- An endless belt round a robot's climbing arm. It grips stair edges and is driven by the large wheel.
- Datum: the arm's middle plane and the large wheel's axis.
- Large wheel: two halves with 8 mm between their rims, rim 142.6 mm across, 38 grooves, each 2.1 deep, 5.1 wide at the rim and 3.4 at the bottom. Flanges 148 across stand 18 either side of the middle.
- Tip wheels: a pair 233.9 away, 35.6 across, 10 grooves, with 4.6 between them.
- Between the wheels, two rows of ledges, 4.0 apart, lie 2.2 inside the belt's inner face, and the arm's edge 4.2 inside it.
- Two endless aramid tapes, 5 x 0.8, 768 round, 5 kN each, go inside.
- Pull up to 131 N; blows of 550 N.
- 400 a year.

The tapes' 768 mm is 64 teeth of 12 mm, so they must lie exactly on the pitch line, 1.3 mm above the inner face. They carry the pull, with a strength many times the 131 N. The TPU gives grip and shape.

The belt is moulded endless round the tapes, as a joint would be its weak point. Noses in the mould hold the tapes up, and leave a 1 mm groove in every second tooth gap.

The band is 35 mm wide and 2.5 thick, which leaves 0.5 mm to each flange. Teeth 2 mm high clear the ledges by 0.2. The tip wheels have no flanges, so a rib 3.6 wide and 3.5 high runs between them with 0.5 mm a side. It passes between the ledges with 0.2 mm a side. That is less than the wheels leave, so on the straight runs the ledges guide it, and it rubs on them when the belt wanders. It clears the arm's edge by 0.7.

Outside are 22 cleats, 5 mm high, with sloped ends.

CAD program (CadQuery, mm):

```python
"""Flipper track."""

import math
import cadquery as cq

FLIPPER_DROP = 35  # degrees that the arm points below the robot's body; it only sets where teeth and cleats start
WHEELBASE = 432
TRACK_T = 2.5
TOOTH_PITCH, WHEEL_TEETH, TIP_TEETH = 12, 38, 10
CORD = 1.3  # the pitch line lies this far above a track's inner face
WHEEL_R = WHEEL_TEETH * TOOTH_PITCH / math.tau - CORD
TIP_R = TIP_TEETH * TOOTH_PITCH / math.tau - CORD
CLEAT_H = 6.5
CORD_T = 0.8
CORD_W = 5
FLIPPER_CORDS = (-9, 9)
WINDING_W, WINDING_STEP = 1, 2  # the mould's winding noses carry the tapes, and leave a groove in every second tooth gap
FLIPPER_TEETH = 64
FLIPPER_TRACK_W, FLIPPER_TRACK_T, FLIPPER_TOOTH_H = 35, 2.5, 2
FLIPPER_CLEATS, FLIPPER_CLEAT_H = 22, 5
GUIDE_W, GUIDE_H = 3.6, 3.5  # a rib inside the track runs between the two tip wheels


def polar(r, angle, centre=(0, 0)):
    return (centre[0] + r * math.cos(math.radians(angle)), centre[1] + r * math.sin(math.radians(angle)))


def copies(body, places):
    """The body, set down at each of the places."""
    return cq.Workplane().pushPoints(places).eachpoint(lambda place: body.val().moved(place))


class Loop:
    """The pitch line of a track or chain round two wheels, the first at the origin and the second on the x axis."""

    def __init__(self, pitch, length, teeth, radii):
        self.pitch, self.length, self.teeth, self.radii, self.span = pitch, length, teeth, radii, length * pitch / 2
        for _ in range(30):
            self.lean = math.degrees(math.asin((radii[0] - radii[1]) / self.span))
            self.wraps = (teeth[0] * (90 + self.lean) / 360, teeth[1] * (90 - self.lean) / 360)
            self.run = length / 2 - sum(self.wraps)
            self.span = math.hypot(self.run * pitch, radii[0] - radii[1])

    def place(self, s):
        """s pitches anticlockwise from the far side of the first wheel; x points out of the loop."""
        s %= self.length
        side, s = (1, s) if s <= self.length / 2 else (-1, self.length - s)
        along = min(max(s - self.wraps[0], 0), self.run)
        angle = 180 + 360 * (min(s, self.wraps[0]) / self.teeth[0] + max(s - self.wraps[0] - self.run, 0) / self.teeth[1])
        share = along / self.run
        x, y = polar(self.radii[0] + share * (self.radii[1] - self.radii[0]), angle, (share * self.span, 0))
        return cq.Location((x, side * y, 0), (0, 0, 1), side * angle)

    def area(self, out, width, z=0):
        """All that lies within the pitch line, moved out by so much, as a slab centred on height z."""
        (r1, r2), angle, far = [r + out for r in self.radii], 90 - self.lean, (self.span, 0)
        return (
            cq.Workplane("XY", origin=(0, 0, z - width / 2))
            .moveTo(*polar(r1, angle))
            .threePointArc((-r1, 0), polar(r1, -angle))
            .lineTo(*polar(r2, -angle, far))
            .threePointArc((self.span + r2, 0), polar(r2, angle, far))
            .close()
            .extrude(width)
        )

    def ring(self, inner, outer, width, z=0):
        """A band between two offsets of the pitch line."""
        return self.area(outer, width, z).cut(self.area(inner, width, z))


FLIPPER_TRACK = Loop(TOOTH_PITCH, FLIPPER_TEETH, (WHEEL_TEETH, TIP_TEETH), (WHEEL_R + CORD, TIP_R + CORD))
FLIPPER_L = FLIPPER_TRACK.span
FLIPPER_PHASE = FLIPPER_DROP * WHEEL_TEETH / 360 % 1
REAR_R, TOE_R = WHEEL_R + TRACK_T + CLEAT_H, TIP_R + FLIPPER_TRACK_T + FLIPPER_CLEAT_H
TOE = polar(FLIPPER_L, -FLIPPER_DROP, (WHEELBASE, 0))
CHASSIS_PITCH = math.degrees(math.atan2(-TOE[1], TOE[0]) - math.asin((REAR_R - TOE_R) / math.hypot(*TOE)))


def track(loop, width, thick, cords, noses, first_tooth, cleats, cleat_h, first_cleat):
    """An endless band, moulded round its cords, with cleats whose ends slope down. noses: from and to, across the band."""
    band = loop.ring(-CORD, thick - CORD, width)
    for z in cords:
        band = band.cut(loop.ring(-CORD_T / 2, CORD_T / 2, CORD_W, z))

    gaps = [loop.place(first_tooth + k + 0.5) for k in range(0, loop.length, WINDING_STEP)]
    for start, end in noses:
        nose = cq.Workplane("XY", origin=(-CORD - 0.5, -WINDING_W / 2, start)).box(
            CORD + 0.5 + 0.02 - CORD_T / 2, WINDING_W, end - start, centered=False
        )
        band = band.cut(copies(nose, gaps))

    foot, top = thick - CORD - 0.5, thick - CORD + cleat_h
    side = [(foot, width / 2), (top - cleat_h / 2, width / 2), (top, width / 2 - cleat_h)]
    cleat = (
        cq.Workplane("XY", origin=(0, 0, -width / 2))
        .polyline([(foot, -cleat_h / 2.6), (top, -cleat_h / 5), (top, cleat_h / 5), (foot, cleat_h / 2.6)])
        .close()
        .extrude(width)
        .intersect(
            cq.Workplane("XZ", origin=(0, cleat_h, 0))
            .polyline(side + [(x, -z) for x, z in side[::-1]])
            .close()
            .extrude(2 * cleat_h)
        )
    )
    return band.union(copies(cleat, [loop.place(first_cleat + k * loop.length / cleats) for k in range(cleats)]))


def make_flipper_track():
    toe = FLIPPER_TEETH / 2 - (90 + CHASSIS_PITCH - FLIPPER_DROP) * TIP_TEETH / 360
    noses = [(-FLIPPER_TRACK_W / 2, -GUIDE_W), (GUIDE_W, FLIPPER_TRACK_W / 2)]
    belt = track(FLIPPER_TRACK, FLIPPER_TRACK_W, FLIPPER_TRACK_T, FLIPPER_CORDS, noses, FLIPPER_PHASE, FLIPPER_CLEATS, FLIPPER_CLEAT_H, toe)
    tooth = (
        cq.Workplane("XY", origin=(0, 0, -FLIPPER_TRACK_W / 2))
        .polyline([(-1, -2.2), (-1, 2.2), (-CORD - FLIPPER_TOOTH_H, 1.4), (-CORD - FLIPPER_TOOTH_H, -1.4)])
        .close()
        .extrude(FLIPPER_TRACK_W)
    )
    belt = belt.union(copies(tooth, [FLIPPER_TRACK.place(k + FLIPPER_PHASE) for k in range(FLIPPER_TEETH)]))
    return belt.union(FLIPPER_TRACK.ring(-CORD - GUIDE_H, -1, GUIDE_W))


result = make_flipper_track()
```
